- Carries a flail head's hydraulic motor and lets it move to fit and tighten the drive belts.
- Datum: motor axis; u along the belts, away from the rotor; v across.
- Motor: SAE A flange, 82.55 mm pilot, two M12 bolts at v = ±53.2. It hangs on one face; its bolts go in from the other, and their heads run in 24 mm wide slots in the end plate.
- The other face lies on a 10 mm end plate with tapped M12 holes at v = ±86. Screws there clamp the slide from the motor's side, under 30 mm washers.
- Travel: 25 mm toward the rotor to put belts on, 22 mm away to take up stretch.
- A 36 mm wide, 12 mm thick lug for a jack bolt is welded on at u = 73 to 85.
- Load: 65 N m of motor torque; about 2 kN of belt pull, 53 mm beyond the end plate's inner face.
- Dust, vibration. 150 a year.

The belt pull tips the motor with 2 kN × 53 mm = 106 N m. The slide levers on its outer edge, 90 mm from the axis, so the two clamp screws share about 1.2 kN, little beside their preload. What counts is a stiff, flat plate, so I use 12 mm S355.

The screws stay put while the slide moves, so it has two slots at v = ±86. They are 13.5 mm wide and 47 mm between end centres, set 1.5 mm outward because the travel is uneven. At least 11 mm of steel is left round them.

The centre hole is 82.8 mm, a loose fit on the pilot; the belts don't need more. The motor's holes are 13.5 mm, with 5 mm of steel left between hole and pilot.

The outline narrows from 208 mm across the slots to a 44 mm nose at u = 90, which carries the jack lug. It is laser-cut, with the motor's two holes drilled.

The model, in build123d:

```python
"""Motor slide. Carries the motor inside the end plate; x is the belts' direction. Its two clamp bolts are reached beside the motor, so the guard over the belts can stay on."""

import math
from build123d import *

CLEAR = {4: 4.5, 6: 6.6, 8: 9, 10: 11, 12: 13.5, 14: 15.5, 16: 17.5, 20: 22}  # clearance holes


def both_halves(half):
    """An outline that is symmetric about v = 0, from its half with v > 0."""
    return [*((u, -v, *r) for u, v, *r in half), *reversed(half)]


MOTOR_BOLTS = (-53.2, 53.2)  # SAE A: pilot 82.55, two bolts 106.4 apart
SLIDE_T = 12
SLIDE_TRAVEL = (-25, 22)
SLIDE_BOLTS = (-86, 86)
SLIDE = both_halves([(-56, 50, 10), (-42, 104, 12), (44, 104, 12), (90, 22, 10)])


def edges_through(corners, closed=False):
    """Lines through the corners, with a tangent arc at each corner that has a radius."""
    points, spans = [Vector(*c[:2]) for c in corners], []
    for k, corner in enumerate(corners):
        p = points[k]
        if len(corner) < 3 or not (closed or 0 < k < len(corners) - 1):
            spans.append((p, None, p))
            continue
        a, b = (points[k - 1] - p).normalized(), (points[(k + 1) % len(points)] - p).normalized()
        half, r = math.acos(a.dot(b)) / 2, corner[2]
        spans.append((p + a * r / math.tan(half), p + (a + b).normalized() * (r / math.sin(half) - r), p + b * r / math.tan(half)))
    edges = []
    for k, (start, middle, end) in enumerate(spans):
        if middle is not None:
            edges.append(Edge.make_three_point_arc(start, middle, end))
        if closed or k < len(spans) - 1:
            edges.append(Edge.make_line(end, spans[(k + 1) % len(spans)][0]))
    return edges


def upward(face):
    return face if face.normal_at().Z > 0 else -face


def outline(corners):
    return upward(Face(Wire(edges_through(corners, closed=True))))


def holes(d, places):
    with Locations(*places):
        Circle(d / 2, mode=Mode.SUBTRACT)


with BuildPart() as slide:
    with BuildSketch():
        add(outline(SLIDE))
        holes(82.8, [(0, 0)])
        holes(CLEAR[12], [(0, v) for v in MOTOR_BOLTS])
        with Locations(*((-sum(SLIDE_TRAVEL) / 2, v) for v in SLIDE_BOLTS)):
            SlotCenterToCenter(SLIDE_TRAVEL[1] - SLIDE_TRAVEL[0], CLEAR[12], mode=Mode.SUBTRACT)
    extrude(amount=SLIDE_T)

result = slide.part
```
